Two people carry a 28 kg fan filter unit by a handle at each end, but either handle alone must hold it, lying flat or hanging on end. Design for 300 N at the middle of the grip, pulled straight up or along the unit, square to the grip.

Datum: the point midway between the two fixing screws, on the unit's flat top; mm.
- Screws: M6 socket heads, at 47 to each side, across the unit. They are driven from above.
- Each screw passes through a steel sleeve, 8 across and 4 high, standing on the top. The washer on it is 12 across.
- The unit's end is 42.5 outward from the screws' line.
- Highest point allowed: 84 above the top.

Gloved fingers go under the grip, so no sharp edges. The handle is wiped with alcohol, in air of 0 to 40 °C. Yearly need: 4,000.

A low bow with two feet does it: 107 mm long, 20 mm wide and 42 mm high. I mould it in nylon with 30% glass, which stands alcohol.

- The opening is 75 x 33 mm, room for three gloved fingers at 25 mm each. The grip's lower outer edges are rounded to 2 mm. The fingers also press on the inner edges at the channel's mouth. Left square, these would miss the need for no sharp edges, so they have a 0.8 mm round. It fits the 1 mm of flat that the outer round leaves on each wall.
- The grip is a channel open below, 9 mm deep with walls of about 3 mm. A solid bar would sink and cool slowly. The channel stops 1 mm short of each leg, so that the round at its mouth runs on round its ends; the wall there is 4 mm.
- Each foot has a 4 mm floor, level with the steel sleeve, so the sleeve takes the screw's force and the nylon can't creep.
- Pockets 13 mm wide, open upward and outward, admit the washer and the key. Draft is 1°.

Pulled upward, as a 75 mm beam, the grip sees 300 x 75 / 4 = 5,600 N·mm. On a section of roughly 90 mm³ that is about 62 MPa, against some 100 MPa for this nylon when moist. The pull along the unit is to be tested.

The part in CadQuery (millimetres):

```python
"""Handle."""

from math import radians, sin
import cadquery as cq

HANDLE_L = 107
HANDLE_W = 20
HANDLE_H = 42
HANDLE_SHOULDER = 39
HANDLE_BAR = 9
HANDLE_PITCH = 94
HANDLE_SLOT = 13
HANDLE_WALL = 3
HANDLE_FLOOR = 4
GRIP_R = 2
MOUTH_R = 0.8
CHANNEL_INSET = 1  # from each leg, so that the mouth's round can close round the channel's ends
SLEEVE_D = 8
DRAFT = 1
HANDLE_GAP = HANDLE_PITCH - HANDLE_SLOT - 2 * HANDLE_WALL


def arch(length, shoulder, crown, r):
    """The handle's outline from the side, extruded across: leaning legs under a bowed top."""
    x = length / 2 - shoulder * sin(radians(DRAFT))
    return (
        cq.Workplane("XZ", origin=(0, HANDLE_W, 0))
        .moveTo(-x, shoulder)
        .lineTo(-length / 2, 0)
        .lineTo(length / 2, 0)
        .lineTo(x, shoulder)
        .threePointArc((0, crown), (-x, shoulder))
        .close()
        .extrude(2 * HANDLE_W)
        .edges("|Y")
        .edges(">Z")
        .fillet(r)
    )


def finger_room():
    """The opening under the grip, and the channel that cores the grip out, rounded at its mouth."""
    plan = cq.Sketch().rect(HANDLE_GAP - 2 * CHANNEL_INSET, HANDLE_W - 2 * HANDLE_WALL).vertices().fillet(2)
    channel = cq.Workplane("XY").placeSketch(plan).extrude(HANDLE_H, taper=DRAFT)
    mouth = cq.selectors.BoxSelector(
        (-HANDLE_GAP / 2, -HANDLE_W / 2, 1),
        (HANDLE_GAP / 2, HANDLE_W / 2, HANDLE_H - HANDLE_BAR + 1),
        boundingbox=True,
    )
    return (
        arch(HANDLE_GAP, HANDLE_SHOULDER - 1.5, HANDLE_H - HANDLE_WALL, 2)
        .intersect(channel)
        .union(arch(HANDLE_GAP, HANDLE_SHOULDER - HANDLE_BAR, HANDLE_H - HANDLE_BAR, 8))
        .edges(mouth)
        .fillet(MOUTH_R)
    )


def on_grip_opening(e):
    """Whether an edge runs round the opening on one of the handle's sides."""
    c = e.Center()
    return (
        abs(c.x) < HANDLE_GAP / 2
        and abs(c.y) > HANDLE_W / 2 - 1
        and 1 < c.z < HANDLE_H - HANDLE_BAR
    )


handle = (
    arch(HANDLE_L, HANDLE_SHOULDER, HANDLE_H, 3)
    .intersect(cq.Workplane("XY").rect(2 * HANDLE_L, HANDLE_W).extrude(2 * HANDLE_H, taper=DRAFT))
    .edges()
    .filter(lambda e: abs(e.Center().y) > 1 and e.Center().z > 1)
    .fillet(1.5)
    .cut(finger_room())
    .edges()
    .filter(on_grip_opening)
    .fillet(GRIP_R)
)

slots = (
    cq.Sketch()
    .rarray(HANDLE_PITCH + HANDLE_SLOT, 1, 2, 1)
    .rect(2 * HANDLE_SLOT, HANDLE_SLOT)
    .reset()
    .vertices()
    .fillet(1.5)
)
handle = handle.cut(
    cq.Workplane("XY", origin=(0, 0, HANDLE_FLOOR)).placeSketch(slots).extrude(HANDLE_H, taper=-DRAFT)
)
handle = handle.cut(
    cq.Workplane("XY").rarray(HANDLE_PITCH, 1, 2, 1).circle(SLEEVE_D / 2 + 0.1).extrude(HANDLE_H)
)

result = handle
```
